At the outlet end of a throw-away sorbent cartridge, one piece must close the can, support a porous bronze disc of 25 × 2 mm and lead clean gas into the purifier's head, keeping it apart from the raw gas outside. From the head's seat face as datum, a 12 mm socket with a 13.75 mm mouth goes 10.5 mm up to a 6 mm outlet, and a 28 mm recess surrounds the seat down to 20 mm, where the can's closure must leave a gap for raw gas; the can has a 30.35 mm bore and a 0.7 mm ductile wall, and it must never come off. A valve opened at once puts 40 bar across the cartridge, or 2,000 N on the disc. The gas is dry and non-corrosive, and 1,500 a year go out with new seals.

Every joint between raw and clean gas is a possible leak, so nose, stem and plug are one piece of 6061-T6, turned from bar. Only two O-rings then do the parting.

The 11.95 mm nose has 0.05 mm of play in its socket, so a surge can't push the ring into the gap. Its groove floor is 9.3 mm, which squeezes a 1.78 mm cord 24%. The tip tapers at 20 degrees to find the socket.

A 16 mm stem, 21 mm long, seats on the head and holds the flange 1 mm clear of the recess's rim, where raw gas passes. The 29.9 mm plug carries the second ring on a 27.6 mm floor. Behind the flange it narrows to 28 mm by a 30 degree cone, and the can's end is rolled in there.

The bronze disc is pressed in 0.06 mm tight. Three crossing channels, 4 mm wide and 1.5 mm deep, drain it to the 6 mm bore, and the six lands between them bear the surge.

The part in FreeCAD (millimetres):

```python
"""Gland. The shoulder that seats in the head is at z = 0, and z runs down, from the nose to the plug."""

import FreeCAD as App
import Part
from FreeCAD import Vector
from math import radians, sin, tan

EDGE = 0.4
CENTRE_D = 6
LEAD_ANGLE = 20
NOSE_D, NOSE_L, NOSE_LEAD, GLAND_D, GLAND_L = 11.95, 10, 3, 16, 21  # a close fit, so that a surge can't push the nose's ring into the gap
FLANGE_T, PLUG_L, CRIMP_D, CRIMP_ANGLE = 1.2, 7, 28, 30
GLAND_CORD = 1.78
GLAND_GROOVE_W = 2.4
NOSE_GROOVE_AT, NOSE_GROOVE_D, PLUG_GROOVE_AT, PLUG_GROOVE_D = 3.6, 9.3, 3.2, 27.6
FILTER_D, FILTER_T, FILTER_TIGHT = 25, 2, 0.06
CHANNELS, CHANNEL_L, CHANNEL_W, CHANNEL_H = 3, 22, 4, 1.5  # they drain the filter disc; the lands between them bear it in a surge
CAN_D = 31.75
CAN_T = 0.7
DISC_D = 29.9  # the plug goes freely into the can
LEAD = tan(radians(LEAD_ANGLE))
CRIMP = radians(CRIMP_ANGLE)
CRIMP_FROM = CAN_T * sin(CRIMP)
CRIMP_TO = CRIMP_FROM + (DISC_D - CRIMP_D) / 2 / tan(CRIMP)
AXIS = Vector(0, 0, 1)


def section(*points):
    """Half the section of a round piece, from (diameter, z) corners."""
    corners = [Vector(d / 2, 0, z) for d, z in points]
    return Part.Face(Part.makePolygon(corners + corners[:1]))


flange = GLAND_L + FLANGE_T
end = flange + PLUG_L
gland = section(
    (CENTRE_D, -NOSE_L), (NOSE_D - 2 * NOSE_LEAD * LEAD, -NOSE_L), (NOSE_D, NOSE_LEAD - NOSE_L), (NOSE_D, 0), (GLAND_D, 0),
    (GLAND_D, GLAND_L), (CAN_D, GLAND_L), (CAN_D, flange), (CRIMP_D, flange), (CRIMP_D, flange + CRIMP_FROM),
    (DISC_D, flange + CRIMP_TO), (DISC_D, end - EDGE), (DISC_D - 2 * EDGE, end), (FILTER_D - FILTER_TIGHT, end),
    (FILTER_D - FILTER_TIGHT, end - FILTER_T), (CENTRE_D, end - FILTER_T)).revolve(Vector(), AXIS, 360)
for d, z in ((NOSE_GROOVE_D, -NOSE_GROOVE_AT - GLAND_GROOVE_W), (PLUG_GROOVE_D, flange + PLUG_GROOVE_AT)):
    outer = d + 2 * GLAND_CORD
    groove = section((d, z), (outer, z), (outer, z + GLAND_GROOVE_W), (d, z + GLAND_GROOVE_W))
    gland = gland.cut(groove.revolve(Vector(), AXIS, 360))

x, y, z = (CHANNEL_L - CHANNEL_W) / 2, CHANNEL_W / 2, end - FILTER_T
slot = Part.Wire([
    Part.LineSegment(Vector(-x, -y, z), Vector(x, -y, z)).toShape(),
    Part.Arc(Vector(x, -y, z), Vector(x + y, 0, z), Vector(x, y, z)).toShape(),
    Part.LineSegment(Vector(x, y, z), Vector(-x, y, z)).toShape(),
    Part.Arc(Vector(-x, y, z), Vector(-x - y, 0, z), Vector(-x, -y, z)).toShape()])
channel = Part.Face(slot).extrude(Vector(0, 0, -CHANNEL_H))
for i in range(CHANNELS):
    gland = gland.cut(channel.rotated(Vector(), AXIS, i * 360 / CHANNELS))

result = gland.removeSplitter()
Part.show(result)
```
